A geared toy quadcopter needs 400,000 of these shafts a year. Each joins a gear wheel at the bottom to a propeller hub at the top. Heights are from the floor, in mm.

- Two oil-filled bronze bushes, bore 1.5, at z 15.1 to 17.6 and 30.2 to 32.7.
- Acetal gear wheel, bore 1.74, from z 11.1 to 14.9. It is pressed on first and must not slip down.
- Shaft and wheel go up through the bushes together. The acetal hub is then pressed on from above while the shaft is backed up from below.
- Hub: bore 1.5 up to about z 34, then 1.19, with a blind floor at z 37.8 that the shaft's end must meet.
- Torque up to 6 mN·m through both presses; up to 7,000 rpm.
- Outdoor use, damp grass included.

Everything goes on or through from the top, so each section must be thinner than the one below it. That shape can be headed from wire in two blows, with no chips, which suits 400,000 a year. Stainless 304 stands damp grass.

From below, the shaft has a head of 2.8 mm, 0.6 mm high, which stops the wheel and takes the force when the hub is pressed on. Then come a seat of 1.8 mm for the wheel, a journal of 1.46 mm with 0.04 mm of clearance in the bushes, and a seat of 1.25 mm for the hub. Both seats are 0.06 mm over their bores and get a rolled knurl, so the presses carry the torque. The upper knurl rises to 1.37 mm at most, so it passes through the 1.5 mm bushes without scoring them.

The thinnest section sees 16 × 6 / (π × 1.25³) = 16 MPa in torsion, which is little. The end at z 37.8 is chamfered to enter the hub.

The model, in OpenSCAD:

```openscad
// Rotor shaft. The knurls under the wheel and under the hub are drawn plain

$fn = 96;

wheel_z = 11.1;
shaft_d = 1.46;
shaft_top = 37.8;
shaft_head_d = 2.8;
shaft_head_h = 0.6;
// knurled; the upper knurl rises to 1.37 at most, and passes clear through wheel and bushes
wheel_seat_d = 1.8;
wheel_seat_top = 14.2;
hub_seat_d = 1.25;
hub_seat_z = 34.1;

bottom = wheel_z - shaft_head_h;
head = shaft_head_d / 2;

// Head, the wheel's seat, the journal and the hub's seat, each thinner than the one before.
module shaft_profile() {
    polygon([
        [0, bottom],
        [head - 0.2, bottom],
        [head, bottom + 0.2],
        [head, wheel_z],
        [wheel_seat_d / 2, wheel_z],
        [wheel_seat_d / 2, wheel_seat_top],
        [shaft_d / 2, wheel_seat_top + 0.4],
        [shaft_d / 2, hub_seat_z - 0.2],
        [hub_seat_d / 2, hub_seat_z],
        [hub_seat_d / 2, shaft_top - 0.3],
        [hub_seat_d / 2 - 0.1, shaft_top],
        [0, shaft_top]
    ]);
}

rotate_extrude() shaft_profile();
```
